One piece joins the inlet valve of a petrol pump to the solenoid that works it. 300,000 are made a year.

Datum: the end face of the valve's cage, positive toward the solenoid.
- Cage: 11 mm bore, 14 mm outside. The valve, an 8.4 mm flat disc lifting 0.6 mm, must seat at -2.
- Solenoid housing: 10 mm bore, face at 6. The distance from valve seat to this face is held to 0.02 mm.
- Armature: 9.6 mm diameter, nearest face at 11.5. Its room must breathe.
- Rod: 3.45 mm, slides 0.8 mm along the axis and needs a guide.
- Feed fuel surrounds the piece from -6.5 to 5 and must reach the valve through at least 13 mm².
- Valve, cage, piece and housing are handled as one unit, then clamped with 6.7 kN.
- Valve load: 110 bar.

The piece is a stepped bush. An 11.02 mm nose presses into the cage, a 14 mm body carries the clamp load, and a 10.03 mm tail presses into the housing. Nothing can come apart before the unit is fitted.

The valve closes on the flat nose round a 7 mm bore. Fuel enters this bore through a 3.5 mm cross hole; its two windows give 19 mm². They are also the weakest section, with about 91 mm² of steel left, so 6.7 kN makes 73 MPa.

Beyond the bore, 6.5 mm of 3.5 mm hole guides the rod. The tail ends 0.5 mm short of the armature, and a 1 mm hole beside the rod vents the armature's room into the bore.

The valve hammers on it, so it is 420 stainless: turned, drilled, tumbled, hardened to 52 HRC, and ground on the faces that set the valve's position.

The part in CadQuery (millimetres):

```python
"""Intake seat. z = 0 is the nose face that the valve closes on, at -2 from the cage's end face; +z points to the solenoid."""

import cadquery as cq

PRESS = 0.03
PIN_PRESS = 0.02
EDGE = 0.3
RECESS_D = 11
CAGE_D = 14
SEAT_L, SEAT_NOSE, SEAT_TAIL, SEAT_BORE, SEAT_FLOOR = 8, 2, 5, 7, 6.5
WINDOW_D, WINDOW_Z, VENT_D, VENT_R = 3.5, 4.6, 1, 3.1
ROD_D = 3.5
POLE_D = 10

nose, tail, end = RECESS_D + PIN_PRESS, POLE_D + PRESS, SEAT_L + SEAT_TAIL

# the cage is pressed on its nose, so that valve and magnet are tested and fitted as one
nose_part = cq.Workplane("XY").circle(nose / 2).extrude(SEAT_NOSE).faces("<Z").edges().chamfer(EDGE)
cage = (
    cq.Workplane("XY", origin=(0, 0, SEAT_NOSE))
    .circle(CAGE_D / 2)
    .extrude(SEAT_L - SEAT_NOSE)
    .edges("%CIRCLE")
    .chamfer(EDGE)
)
tail_part = (
    cq.Workplane("XY", origin=(0, 0, SEAT_L))
    .circle(tail / 2)
    .extrude(SEAT_TAIL)
    .faces(">Z")
    .edges()
    .chamfer(EDGE)
)

bore = cq.Workplane("XY").circle(SEAT_BORE / 2).extrude(SEAT_FLOOR)
rod_hole = cq.Workplane("XY").circle(ROD_D / 2).extrude(end)
window = cq.Workplane("YZ", origin=(0, 0, WINDOW_Z)).circle(WINDOW_D / 2).extrude(CAGE_D, both=True)
# vents the armature's room
vent = cq.Workplane("XY", origin=(VENT_R, 0, WINDOW_Z)).circle(VENT_D / 2).extrude(2 * (end - WINDOW_Z))

result = (
    cage.union(nose_part)
    .union(tail_part)
    .cut(bore)
    .cut(rod_hole)
    .cut(window)
    .cut(vent)
)
```
